- Input shaft and worm in one, driven directly by a motor at 1,400 rpm, up to 1.7 Nm, either way.
- Datum: middle of the mesh, on the shaft's axis.
- Wheel: 80 throated bronze teeth, module 1, 20° pressure angle, pitch radius 40, face 12, axis 49.5 away. One turn moves one tooth; right-hand. A stopped load must not drive back.
- Motor: face at +70, spigot 3.5 high, shaft 14 × 30 with a 5 mm key.
- Bearings: 25 × 37 × 7 from +39 to +46; 17 × 47 × 14 from −40.5 to −54.5, held by a 17 × 1 circlip.
- Lip seal, 25 bore, +56.5 to +63.5.
- Everything passes a 37 bore from the rear, except the rear bearing. A cap closes it at −62.
- Mesh forces: 1,250 N thrust, 455 N sideways. Oil bath.
- The works cannot grind threads. 20,000 a year.

A thread that cannot be ground after hardening must not distort, so the worm is turned from 31CrMoV9 bar, threaded, then nitrided and polished.

The centre distance leaves a pitch diameter of 19. With a single start the lead angle is 3.0°, low enough for friction to hold a still load. The tip is 21 and the root 16.6. The crest is 0.64 wide, so a 0.2 case on each flank still leaves a tough core.

Treated as a 16 mm shaft over 90 mm, it bends 455 × 90³ / (48 × 210,000 × 3,217) = 0.01 mm.

The motor shaft fits inside the front journal, in a 14.04 mm socket. The keyway's corners leave about 2.7 mm of wall at the journal's grinding relief. The nose stops at +66 and clears the motor's spigot by 0.5. Behind the keyway a 19.4 mm chamber gives the slotting tool's chips room.

The seal's track is just under 25, so the bearing slips over it.

CAD program (build123d, mm):

```python
"""Worm."""

from math import pi, radians, tan
from build123d import *

CENTRES = 49.5
MOTOR_FACE = 70
CAST_FILLET = 1
PLAY = 0.05
PRESS = 0.012
CHAMFER = 0.5
SEAL_RAMP = (1, 1.8)  # 30 degrees at the shaft ends that the lips pass
MODULE, TEETH, PRESSURE, BACKLASH = 1, 80, 20, 0.2
LEAD, FLANK, WHEEL_PITCH_R = pi * MODULE, tan(radians(PRESSURE)), MODULE * TEETH / 2
WORM_PITCH_R, DEDENDUM = CENTRES - WHEEL_PITCH_R, 1.2 * MODULE
WORM_D, WORM_ROOT_D, WORM_LENGTH = 2 * (WORM_PITCH_R + MODULE), 2 * (WORM_PITCH_R - DEDENDUM), 32
GROOVE_FLOOR = round(LEAD / 2 + BACKLASH - 2 * DEDENDUM * FLANK, 1)
FRONT_BEARING = (25, 37, 7)
REAR_BEARING = (17, 47, 14)
FRONT_BEARING_AT = 39
REAR_BEARING_AT = 40.5
INPUT_SEAL = (25, 42, 7)
SHAFT_CLIP = (16.2, 21, 1)
CLIP_PLAY, SHAFT_CLIP_AT = 0.1, REAR_BEARING_AT + REAR_BEARING[2]
SOCKET_D, SOCKET_KEY, SOCKET_KEY_TO = 14.04, 5, 9.3
WORM_NOSE = MOTOR_FACE - 4  # set back to clear the whole 3.5 spigot of the motor
SOCKET_END, CHIP_ROOM_D, CHIP_ROOM = 38.5, 19.4, 5
COLLAR_D, COLLAR_FROM, NECK_D, REAR_COLLAR_D, REAR_COLLAR_FROM, WORM_TAIL = 27, 33.5, 16, 23, 35, 58
RELIEF, RELIEF_DEPTH = 1.1, 0.2  # beside ground shoulders
FROM_AXIS = (Align.MIN, Align.CENTER, Align.CENTER)


def turned(points, plane=Plane.XZ, axis=Axis.Z, corners=()):
    """A solid of revolution; the listed corners of its profile are rounded."""
    with BuildPart() as body:
        with BuildSketch(plane) as profile:
            Polygon(*points, align=None)
            if corners:
                fillet([profile.vertices().sort_by_distance(points[i])[0] for i in corners], CAST_FILLET)
        revolve(axis=axis)
    return body.part


def ring(bore, outside, width, at=0):
    return turned([(bore / 2, at), (outside / 2, at), (outside / 2, at + width), (bore / 2, at + width)])


FRONT_JOURNAL, REAR_JOURNAL = (FRONT_BEARING[0] + PRESS) / 2, (REAR_BEARING[0] + PRESS) / 2
WORM_TRACK, WORM_TRACK_FROM = (INPUT_SEAL[0] - PLAY) / 2, FRONT_BEARING_AT + FRONT_BEARING[2] + 1  # the bearing slips over the seal's track
THREAD_END = (WORM_LENGTH + WORM_D - NECK_D) / 2
TAIL_PROFILE = [(REAR_JOURNAL - CHAMFER, -WORM_TAIL), (REAR_JOURNAL, CHAMFER - WORM_TAIL), (REAR_JOURNAL, -REAR_BEARING_AT), (REAR_COLLAR_D / 2, -REAR_BEARING_AT),
                (REAR_COLLAR_D / 2, -REAR_COLLAR_FROM), (NECK_D / 2, REAR_COLLAR_D - NECK_D - REAR_COLLAR_FROM), (NECK_D / 2, -THREAD_END - 2), (WORM_D / 2, -WORM_LENGTH / 2),
                (WORM_D / 2, WORM_LENGTH / 2), (NECK_D / 2, THREAD_END + 2), (NECK_D / 2, COLLAR_FROM - (COLLAR_D - NECK_D) / 2), (COLLAR_D / 2, COLLAR_FROM)]
NOSE_PROFILE = [(WORM_TRACK - SEAL_RAMP[0], WORM_NOSE), (WORM_TRACK, WORM_NOSE - SEAL_RAMP[1]), (WORM_TRACK, WORM_TRACK_FROM), (FRONT_JOURNAL, WORM_TRACK_FROM - 1),
                (FRONT_JOURNAL, FRONT_BEARING_AT), (COLLAR_D / 2, FRONT_BEARING_AT)]
SOCKET_PROFILE = [(SOCKET_D / 2 + CHAMFER, WORM_NOSE), (SOCKET_D / 2, WORM_NOSE - CHAMFER), (SOCKET_D / 2, SOCKET_END)]

depth = (WORM_D - WORM_ROOT_D) / 2 + CHAMFER
with BuildPart() as turn:
    with BuildLine():
        Helix(LEAD, LEAD, WORM_ROOT_D / 2)
    with BuildSketch(Plane.XZ), Locations((WORM_ROOT_D / 2, 0)):
        Trapezoid(GROOVE_FLOOR + 2 * depth * FLANK, depth, 90 + PRESSURE, rotation=-90, align=(Align.CENTER, Align.MIN))
    sweep(is_frenet=True)
with BuildPart() as worm:
    add(turned([(0, -WORM_TAIL), *TAIL_PROFILE, *NOSE_PROFILE[::-1], *SOCKET_PROFILE, (0, SOCKET_END)]))
    for i in range(-7, 7):
        add(Pos(0, 0, (i + 0.5) * LEAD) * turn.part, mode=Mode.SUBTRACT)
    # Circlip groove, grinding reliefs, and chip room behind the keyway
    add([ring(SHAFT_CLIP[0], COLLAR_D, -SHAFT_CLIP[2] - CLIP_PLAY, CLIP_PLAY - SHAFT_CLIP_AT),
         ring(REAR_BEARING[0] - 2 * RELIEF_DEPTH, COLLAR_D, -RELIEF, -REAR_BEARING_AT),
         ring(FRONT_BEARING[0] - 2 * RELIEF_DEPTH, COLLAR_D, RELIEF, FRONT_BEARING_AT),
         ring(0, CHIP_ROOM_D, -CHIP_ROOM, SOCKET_END)], mode=Mode.SUBTRACT)
    with Locations((0, 0, (WORM_NOSE + SOCKET_END) / 2)):
        Box(SOCKET_KEY_TO, SOCKET_KEY, WORM_NOSE - SOCKET_END, align=FROM_AXIS, mode=Mode.SUBTRACT)

result = worm.part
```
